The shaft carries one drive wheel of a robotic mower and takes its torque from a gearmotor that must bear no wheel load.

Positions in mm along the axis, outward from the motor plate's outer face:

- Gearbox shaft: 8 mm across, ends at 19; key 3 × 3 × 16 centred at 9.5, standing 1.2 mm proud. It must slide in axially.
- Screw heads stand 14 mm or more from the axis, up to 4.
- Bearings, 12 mm bore: 23 to 31 and 39 to 47, with a spacer between. A standard 12 mm circlip goes outside them.
- Shaft seal, 12 mm: 50.3 to 57.3.
- Wheel hub: 60 to 83, its bore 12.1 mm with two flats 8.3 mm apart; then a 2 mm washer and an M8 lock nut.
- Wheel centre: 71.

Loads are 9 N m stalled and 167 N at the wheel. Wet grass; 8,000 a year.

Wet grass calls for stainless steel, and 303 cuts freely. The piece is turned from bar in two set-ups, then broached and milled.

- The motor's end is a 16 mm head with an 8 mm bore. The keyway reaches 5.4 mm from the axis: in a 12 mm shaft that would leave 0.6 mm of wall, here it leaves 2.6 mm.
- The bore runs past the gearbox shaft's end, so the two never push on each other. An 11.6 mm relief lets the broach run out: the keyway's corners reach 5.6 mm from the axis, which an 11 mm relief would miss by 0.1 mm. It still leaves 2.2 mm of wall.
- The head's shoulder at 23 and a circlip groove at 47 trap both bearings.
- The 12 mm part is solid. At the outer bearing, 167 N × 28 mm gives about 28 MPa in bending, and 9 N m about 27 MPa in shear; the flats see about twice that shear.
- Two flats 8.2 mm apart drive the hub. They end at 60, which makes the shoulder it is tightened against.
- The M8 thread starts at 81.5, after a relief and still inside the hub, so the nut can always clamp.

The part in CadQuery (millimetres):

```python
"""Wheel shaft. Its shoulder and circlip place it in the housing; the gearmotor's shaft and key slide in it."""

import cadquery as cq

SIDES = (-1, 1)
WALL = 3.0  # of the wheel, where the hub's outer end passes through it
WHEEL_X = 240  # middle of a drive wheel
SEAT_X = 165
NUT_Z = 12
HUB_L = 20
HUB_FLATS = 8.2
GASKET_GAP = 1
PLATE_T = 3
UNIT_X = SEAT_X + GASKET_GAP + PLATE_T
GEAR_SHAFT_D, GEAR_SHAFT_L, GEAR_KEY_L, GEAR_KEY_Z = 8, 22, 16, 9.5
KEYWAY_W = 3
KEY_IN_HUB = 1.4
BEARINGS_Z = (23, 39)
SHAFT_D, SHAFT_HEAD_D, SHAFT_FOOT = 12, 16, 1
HUB_Z = WHEEL_X - UNIT_X + NUT_Z - WALL - HUB_L
SHAFT_THREAD, SHAFT_END = HUB_Z + HUB_L - 1, HUB_Z + HUB_L + 16


def turned(profile):
    """A solid of revolution about z, from corners (r, z)."""
    return cq.Workplane("XZ").polyline(profile).close().revolve(360, (0, 0), (0, 1))


CIRCLIP_Z = BEARINGS_Z[1] + 8
SHAFT_PROFILE = [
    (SHAFT_HEAD_D / 2 - 0.5, SHAFT_FOOT), (SHAFT_HEAD_D / 2, SHAFT_FOOT + 0.5), (SHAFT_HEAD_D / 2, BEARINGS_Z[0]),
    (SHAFT_D / 2, BEARINGS_Z[0]), (SHAFT_D / 2, SHAFT_THREAD - 2), (SHAFT_D / 2 - 0.8, SHAFT_THREAD),
    (4, SHAFT_THREAD), (4, SHAFT_END - 1), (3, SHAFT_END),
]
SHAFT_GROOVES = [(11.5, CIRCLIP_Z, 1.1), (6.2, SHAFT_THREAD, 2.5)]  # DIN 471 groove, thread relief: diameter, from, width
SHAFT_BORE_END = GEAR_SHAFT_L - PLATE_T + 2.5
SHAFT_RELIEF = (11.6, GEAR_KEY_Z + GEAR_KEY_L / 2 + 0.8, 2)  # where the keyway runs out, its corners too


def groove(d, z, width, outer=40):
    return cq.Workplane("XY", origin=(0, 0, z)).circle(outer).circle(d / 2).extrude(width)


r, (relief_d, relief_z, relief_w) = GEAR_SHAFT_D / 2, SHAFT_RELIEF
bore = [(0, SHAFT_FOOT), (r + 0.4, SHAFT_FOOT), (r, SHAFT_FOOT + 0.4), (r, SHAFT_BORE_END - 0.6), (r - 0.1, SHAFT_BORE_END - 0.5), (r - 0.1, SHAFT_BORE_END), (0, SHAFT_BORE_END + 1.4)]

shaft = turned([(0, SHAFT_FOOT), *SHAFT_PROFILE, (0, SHAFT_END)])
for g in SHAFT_GROOVES:
    shaft = shaft.cut(groove(*g))

relief = cq.Workplane("XY", origin=(0, 0, relief_z)).circle(relief_d / 2).extrude(relief_w)
keyway = cq.Workplane("XY").box(r + KEY_IN_HUB, KEYWAY_W, relief_z + 0.5, centered=(False, True, False))
flats = (
    cq.Workplane("XY", origin=(0, 0, HUB_Z))
    .pushPoints([(s * (HUB_FLATS + SHAFT_D) / 2, 0) for s in SIDES])
    .rect(SHAFT_D, 18)
    .extrude(SHAFT_END - HUB_Z)
)

result = shaft.cut(turned(bore)).cut(relief).cut(keyway).cut(flats)
```
